One hand must free both latch hooks of a bucket together, so we need a handle that joins them across one side.

Datum is the hooks' common pivot axis; y is measured along it from the middle. The hooks offer flat tails with outer faces at y = ±104.8, reaching from 11 to 30 mm from the axis and centred 10.5 mm above it. The bucket's side wall is 81 mm from the axis. Stop pins stand out of it to 99 mm, at y = ±55, two above the handle and two below; it must land on them at 14 degrees above level and 18 below.

Normal pull is up to 25 N, but somebody will heave with 100 N against the stops. The handle's weight closes the hooks, yet a light bail has to lift it at each landing, so don't make it heavy. Leave 20 mm for gloved fingers. Outdoor use; 60 a year.

Weight and strength pull against each other here, so I use a thin bar of a stronger steel: 3 mm S355, laser cut and bent into a U. It is 9 mm high at the hooks and tapers to 7 mm at the grip.

The arms run straight past the tails, then close in by 12 mm each. At y = ±55 the bar passes 97 mm out, over the ends of the stop pins. Inside the pins it bends out to a straight grip, 110 mm from the axis. Between y = ±40, that leaves about 27 mm to the wall at mid-swing and just over 20 mm with the handle raised. All bends have a 7 mm inside radius.

A hand takes up some 80 mm. If the grip came to a point in the middle instead, the gap to the wall at y = ±40 would be only 18 mm at mid-swing and 12 mm with the handle raised. If the bar sloped evenly from the arms to the straight grip, it would pass the stop pins 104 mm out, and a heave could push the lowered handle past their ends.

Two 3 mm rivets fix each arm, 16 and 25 mm from the axis. Against the stops, 100 N gives about 50 x 55 / 24.5 = 112 MPa in the middle of the grip. With both hooks stuck, 100 N shared by the arms gives 50 x 85 / 38.7 = 110 MPa at the outer hole, and up to 50 x 106 / 24.5 = 216 MPa in the middle of the grip. If one hook jams, the stress at its outer hole at least doubles, and the free arm twists the grip: 50 x 110 / 16 = 344 MPa in shear, where S355 yields at about 205. So I expect yielding to start at about 60 N on a jammed hook.

The model, in FreeCAD:

```python
"""Handle. The origin is at mid-height of the arms, 10.5 mm above the middle of the pivot axis; the grip lies toward -x."""

import FreeCAD as App
import Part
from FreeCAD import Vector

HALF_L = 89
RIM = 210
SMALL_RIVET, RIVET_PLAY = 3, 0.2
PLAY, SPAN_PLAY = 0.3, 0.75  # gaps between moving parts
LEG_T = 6
TAIL_T = 4
HANDLE_W = 9
HANDLE_T = 3
HANDLE_R = 7
HANDLE_KINK, HANDLE_TOE, TAPER_END, GRIP_W = 36, 12, 78, 7  # the arms close in toward the body, and taper to the grip
HANDLE_START = 11
HANDLE_RIVETS = (16, 25)
HANDLE_REACH = 88
HANDLE_BOW = 22  # room for the fingers
GRIP_HALF = 42  # the grip runs straight for the width of a hand
ELBOW = (-98.3, 50)  # only here, inside the stop pins, does the bar bend out to the grip
LINK_T = 4
SMALL_HOLE = SMALL_RIVET + RIVET_PLAY
LEG_IN = PLAY + LINK_T + SPAN_PLAY
LEG_OUT = LEG_IN + LEG_T
FRONT = LEG_OUT + SPAN_PLAY  # from the bucket's end to the back of the hooks
HANDLE_Y = HALF_L + FRONT + TAIL_T + HANDLE_T / 2
HANDLE_ARM = [(0, HANDLE_Y), (-HANDLE_KINK, HANDLE_Y), (-HANDLE_REACH, HANDLE_Y - HANDLE_TOE)]
HANDLE_HALF = [*HANDLE_ARM, ELBOW, (-HANDLE_REACH - HANDLE_BOW, GRIP_HALF)]
HANDLE = [*HANDLE_HALF, *[(x, -y) for x, y in HANDLE_HALF[::-1]]]


def upright_edges(solid, at_elbow):
    """The upright edges of a block, either those at the elbows or all the others."""
    return [
        e
        for e in solid.Edges
        if abs(e.CenterOfMass.z) < 1 and (abs(e.CenterOfMass.x - ELBOW[0]) < 4) == at_elbow
    ]


def loop(offset, radius, elbow_radius):
    """A solid block within the handle's middle line, grown by offset and rounded at the bends; the elbows bend the other way."""
    points = [Vector(x, y, -HANDLE_W / 2) for x, y in HANDLE]
    face = Part.Face(Part.makePolygon(points + points[:1]))
    block = face.makeOffset2D(offset, join=2).extrude(Vector(0, 0, HANDLE_W))
    block = block.makeFillet(radius, upright_edges(block, False))
    return block.makeFillet(elbow_radius, upright_edges(block, True))


# the bent strip, closed for now beyond the ends of the arms
strip = loop(HANDLE_T / 2, HANDLE_R + HANDLE_T, HANDLE_R).cut(loop(-HANDLE_T / 2, HANDLE_R, HANDLE_R + HANDLE_T))

# side view: square arm ends, and the taper to the grip
side_points = [
    Vector(x, -RIM, z)
    for x, z in [
        (-HANDLE_START, HANDLE_W / 2),
        (-RIM, HANDLE_W / 2),
        (-RIM, HANDLE_W / 2 - GRIP_W),
        (-TAPER_END, HANDLE_W / 2 - GRIP_W),
        (-HANDLE_KINK, -HANDLE_W / 2),
        (-HANDLE_START, -HANDLE_W / 2),
    ]
]
side = Part.Face(Part.makePolygon(side_points + side_points[:1])).extrude(Vector(0, 2 * RIM, 0))

rivet_holes = [
    Part.makeCylinder(SMALL_HOLE / 2, 2 * RIM, Vector(-x, -RIM, 0), Vector(0, 1, 0))
    for x in HANDLE_RIVETS
]

handle = strip.common(side).cut(rivet_holes)

result = handle
Part.show(result)
```
